- Rear side of an elbow drive's frame. Coordinates run from the lever's axis, in mm.
- Bearings, front faces flush with the plate's inner face: lever (0, 0), 35 x 44 x 5, 1.6 kN; follower (-50, 0), 12 x 18 x 4, 0.6 kN; pulley (20, -55), 40 x 50 x 6, 1.1 kN.
- On the outer face, in line with the follower, sits a gearmotor: pilot 16 x 2, four M3 on a 26 circle at 45°.
- A 46 mm flange turns behind the pulley's bearing, from 6.5 behind the inner face.
- M3 screws into frame spacers: (42.5, 18.5), (42.5, -16), (42.5, -76.5), (-5, -79), (-61, 21). Dowels, 3 mm: (47.5, 18.5), (47.5, -76.5).
- Outside: a sensor board on M3 screws at (±26, 0), and an earth lead.
- Keep x over 55 open for spanners.
- Five a year.

The three axes must stay true to one another, so all seats open toward the inner face and are cut in one milling set-up with the outline, screw holes and dowel holes. The carrier left behind is then faced off. 6061-T6 is ample: the follower's seat, the hardest pressed of the three, sees 600 N / (18 x 4 mm²) = 8.3 MPa.

A thickness of 7 mm leaves a shoulder behind every bearing: 2 mm at the lever, 3 at the follower and 1 at the pulley. The hole through the pulley's shoulder is 47.5 mm, which clears the turning flange by 0.75 mm all round. Behind the follower's bearing the hole is 16 mm, so it also centres the gearmotor's pilot on the same axis. The motor's four screws are countersunk from inside, where the follower turns close by.

The outline is 120 x 110 mm and ends at x = 51. The corner below the follower carries nothing and is cut away. At least 3.7 mm of metal stays between any bearing seat and the edge.

The part in CadQuery (millimetres):

```python
"""Rear plate."""

import math
import cadquery as cq

CLEARANCE = {3: 3.4, 4: 4.5, 5: 5.5, 8: 9}


def polar(radius, angle, centre=(0, 0)):
    return (centre[0] + radius * math.cos(math.radians(angle)), centre[1] + radius * math.sin(math.radians(angle)))


ARC = 50  # from the lever's axis, A, to the follower's, B
A, B, E = (0, 0), (-ARC, 0), (20, -55)
REAR_T = 7
TOP, BOTTOM, NOSE, HEEL, CHIN, SHIN = 26, -84, -69, 51, -19.5, -10
PLATE_OUTLINE = ((NOSE, TOP), (NOSE, CHIN), (-28, CHIN, 6), (SHIN, -37.5, 10), (SHIN, BOTTOM, 2), (HEEL, BOTTOM), (HEEL, TOP))
SPACER_X = 37
SPACER_Y = (18.5, -16, -76.5)
SPACER_SCREW = 5.5
CORNER_AT = (-5, -79)
POST_AT = (-61, 21)
FRAME_SCREWS = [(SPACER_X + SPACER_SCREW, y) for y in SPACER_Y] + [CORNER_AT, POST_AT]
SPACER_DOWEL = 10.5
FRAME_DOWELS = [(SPACER_X + SPACER_DOWEL, y) for y in SPACER_Y[::2]]
LEAD_IN = 0.3
# Bearings: bore, outer, width
PULLEY_BEARING = (40, 50, 6)  # 6708
LEVER_REAR_BEARING = (35, 44, 5)  # 6707
FOLLOWER_REAR_BEARING = (12, 18, 4)  # 6701
SHOULDER = 1.25  # radial, on one ring only
ENCODER_SCREWS, EARTH_AT = [(-26, 0), (26, 0)], (-64, -14.5)
STIFFNESS_PILOT = 16
STIFFNESS_PCD = 26
STIFFNESS_SCREWS = [polar(STIFFNESS_PCD / 2, a, B) for a in range(45, 360, 90)]
REAR_SEATS = [(A, LEVER_REAR_BEARING), (B, FOLLOWER_REAR_BEARING), (E, PULLEY_BEARING)]


def seat_land(bearing):
    """Diameter of the hole through the shoulder that backs a bearing's outer ring."""
    bore, outer, width = bearing
    return STIFFNESS_PILOT if bearing == FOLLOWER_REAR_BEARING else outer - 2 * SHOULDER


# The workplane stays on the top face, z = 0
plate = cq.Workplane("XY").polyline([corner[:2] for corner in PLATE_OUTLINE]).close().extrude(-REAR_T)
for x, y, radius in [corner for corner in PLATE_OUTLINE if len(corner) == 3]:
    plate = plate.edges(cq.selectors.NearestToPointSelector((x, y, -REAR_T / 2))).fillet(radius)

# Bearing seats, with a lead-in at the mouth
for centre, bearing in REAR_SEATS:
    bore, outer, width = bearing
    plate = plate.pushPoints([centre]).cboreHole(seat_land(bearing), outer, width)
plate = plate.faces(">Z").edges("%CIRCLE").filter(lambda e: e.IsClosed()).chamfer(LEAD_IN)

# Screw and dowel holes
plate = (
    plate
    .pushPoints(FRAME_SCREWS).hole(CLEARANCE[3])
    .pushPoints(STIFFNESS_SCREWS).cskHole(CLEARANCE[3], 6.3, 90)
    .pushPoints(ENCODER_SCREWS + [EARTH_AT]).hole(3)
    .pushPoints(FRAME_DOWELS).hole(3)
)

result = plate
```
